Two electrical units hang on the front of a battery compartment in an unmanned vehicle and need something to hang on.

- Two level 40 mm tubes cross the compartment, one above the other, with flush front faces and a 218 mm gap between them.
- Cable trays run fore and aft on both sides and are attached to this part at 270 mm from the middle.
- A 2.2 kg converter has four M6 screws on 194 x 100 mm; its foot is 212 mm wide.
- A 4.2 kg brake unit has four M6 screws on 214 x 80 mm; its foot is 232 mm wide.
- Once the battery is in, screws can be turned only from the front and nothing can be held behind.
- Damp, with some salt.
- 400 a year.

A single flat sheet does the job: 3.04 mm S235, 540 x 250 mm. Its height covers the 218 mm gap and laps 16 mm onto each tube for welding. Its width reaches the trays, which are welded to its ends.

The units are light, so the threads settle the rest. Eight 8.7 mm holes take M6 clinch nuts, pressed in before welding, so every screw goes in from the front with no loose nut behind. The patterns are centred 140 mm to one side and 130 mm to the other. That leaves 24 mm outside each foot and 48 mm between them for tools and cables. The laser cuts outline, holes and 8 mm corners in one go. Bare S235 would rust in the salty damp, so the sheet is dip coated and powder coated together with the tubes after welding, with the nuts' threads plugged.

CAD program (CadQuery, mm):

```python
"""Front panel, drawn lying on its back: y points up when it is fitted, and z to the front."""

import cadquery as cq

SIDES = (-1, 1)  # the two ways from a middle
PLATE_T = 3.04
CLINCH_HOLE = 8.7
PANEL = (540, 250)
UNITS = {"inverter": ((230, 150, 85), (254, 110)), "charger": ((170, 150, 75), (194, 110)), "converter": ((170, 140, 60), (194, 100)),
         "brake actuator": ((190, 110, 95), (214, 80)),
         "computer": ((260, 170, 70), (284, 130)), "modem": ((120, 80, 30), (144, 0)), "distribution box": ((330, 90, 200), (354, 60)),
         "receiver": ((80, 60, 28), (104, 0)), "parking controller": ((130, 80, 36), (154, 0)),
         "controller": ((180, 110, 44), (204, 0)), "backup battery": ((200, 110, 50), (224, 0)), "aerial": ((80, 60, 18), (104, 0))}
FRONT_PANEL_X = {"converter": 140, "brake actuator": -130}


def grid(pitch, x=0.0, y=0.0):
    """Two or four points about a middle."""
    return [(x + u * pitch[0] / 2, y + v * pitch[1] / 2) for u in SIDES for v in (SIDES if pitch[1] else (0,))]


def unit_holes(row):
    return [point for name, x in row.items() for point in grid(UNITS[name][1], x)]


thickness = PLATE_T
holes = unit_holes(FRONT_PANEL_X)
corner = 8

result = (
    cq.Workplane("XY")
    .box(*PANEL, thickness, centered=(True, True, False))
    .edges("|Z")
    .fillet(corner)
    .faces(">Z")
    .workplane(origin=(0, 0, 0))
    .pushPoints(holes)
    .hole(CLINCH_HOLE)
)
```
